The cross table of an ellipsometer stands on an upper plate that is levelled by screws. Below it, a lower plate must give those screws firm footing on the instrument's base.

- Datum: the base's flat top under the table's centre; x right, y back, in mm.
- The base is 15 mm thick and has three M6 threads right through, at (-115, -125), (-115, 125) and (140, 0), to hold the lower plate.
- Three M8 screws push down at (-131, -158), (-138, 158) and (172, -6). Each turns on a hardened disc, 10.03 mm across and 5 mm thick, with its top 13 mm above the base.
- Three M6 screws pull the upper plate down at (-108, -162), (-96, 158) and (172, 18). Their tips reach down to 3.6 mm above the base.
- The upper plate's underside is 18 mm above the base. Nothing may stand in the gap.
- Three upright straps lock the plates together, on flat edges at y = ±176 (x = -93) and x = 186 (y = -30), each with an M4 screw 8 mm above the base.
- Load: about 12 kg, an estimate.
- Free area: x ±255, y -215 to 200.
- 30 a year.

Three supports call for a triangular plate. With ears at the left corners and a blunt right end for the straps, it covers about 750 cm², against 331 × 352 mm = 1165 cm² for a rectangle round it.

It is milled from 6061 plate and faced on both sides, so that it lies flat on the base. The discs' tops must be 13 mm up, and the plate is made that thick so that they finish flush.

Each disc is pressed into a 10 mm hole, 5 mm deep. A 3 mm hole runs on through the plate and lets the air out during pressing. The pull screws have M6 threads right through, of which they use 13 - 3.6 = 9.4 mm.

Three countersunk M6 screws hold the plate to the base. The gap above is only 5 mm, and an M6 cap head standing on the surface is 6 mm high, so it would foul the upper plate. M4 threads in the edges take the straps.

The part in CadQuery (millimetres):

```python
"""Ground plate."""

import math
import cadquery as cq

UP = (0, 0, 1)
RIGHT = (1, 0, 0)
SIDES = (-1, 1)
PITCH = {4: 0.7}
CLEARANCE = {6: 6.6}

LEVEL_END, LEVEL_EAR = 186, 176
LEVEL_HALF = [(-145, LEVEL_EAR, 2), (-85, LEVEL_EAR, 1), (-85, 161, 5), (LEVEL_END, 38, 1)]
LEVEL_PLAN = LEVEL_HALF + [(x, -y, r) for x, y, r in reversed(LEVEL_HALF)]
GROUND_T = 13
GROUND_SCREW_D = 6
GROUND_SCREWS = [(-115, -125), (-115, 125), (140, 0)]
PUSH_SCREWS = [(-131, -158), (-138, 158), (172, -6)]
THRUST_PAD_D, THRUST_PAD_T, THRUST_PAD_VENT = 10, 5, 3  # hard seats under the push screws
PULL_SCREW_D = 6
PULL_SCREWS = [(-108, -162), (-96, 158), (172, 18)]
STRAP_T = 3
STRAP_Z = 17
STRAPS = [*[cq.Plane((-93, side * LEVEL_EAR, STRAP_Z), UP, (0, side, 0)) for side in SIDES], cq.Plane((LEVEL_END, -30, STRAP_Z), UP, RIGHT)]
STRAP_SCREW_D, STRAP_SCREW_LENGTH = 4, 10
STRAP_SCREW = (-9, 0)  # the lower screw of each strap


def thread_depth(d, length):
    """From the head's seat to the end of a blind thread, a pitch and a half past the screw's tip."""
    return length + math.ceil(3 * PITCH[d]) / 2


plate = cq.Workplane("XY").polyline([(x, y) for x, y, _ in LEVEL_PLAN]).close().extrude(GROUND_T)
for x, y, radius in LEVEL_PLAN:
    plate = plate.edges(cq.selectors.NearestToPointSelector((x, y, GROUND_T / 2))).fillet(radius)

plate = (
    plate.faces(">Z").workplane(origin=(0, 0, 0))
    .pushPoints(PUSH_SCREWS).cboreHole(THRUST_PAD_VENT, THRUST_PAD_D, THRUST_PAD_T)
    .pushPoints(GROUND_SCREWS).cskHole(CLEARANCE[GROUND_SCREW_D], 2 * 1.12 * GROUND_SCREW_D, 90)
    .pushPoints(PULL_SCREWS).hole(PULL_SCREW_D)
)

# blind threads for the straps, with the drill's run-out
pitch = PITCH[STRAP_SCREW_D]
thread = thread_depth(STRAP_SCREW_D, STRAP_SCREW_LENGTH) - STRAP_T
for strap in STRAPS:
    plate = (
        plate.copyWorkplane(cq.Workplane(strap))
        .pushPoints([STRAP_SCREW])
        .cboreHole(STRAP_SCREW_D - pitch, STRAP_SCREW_D, thread, depth=thread + 2 * pitch)
    )

result = plate
```
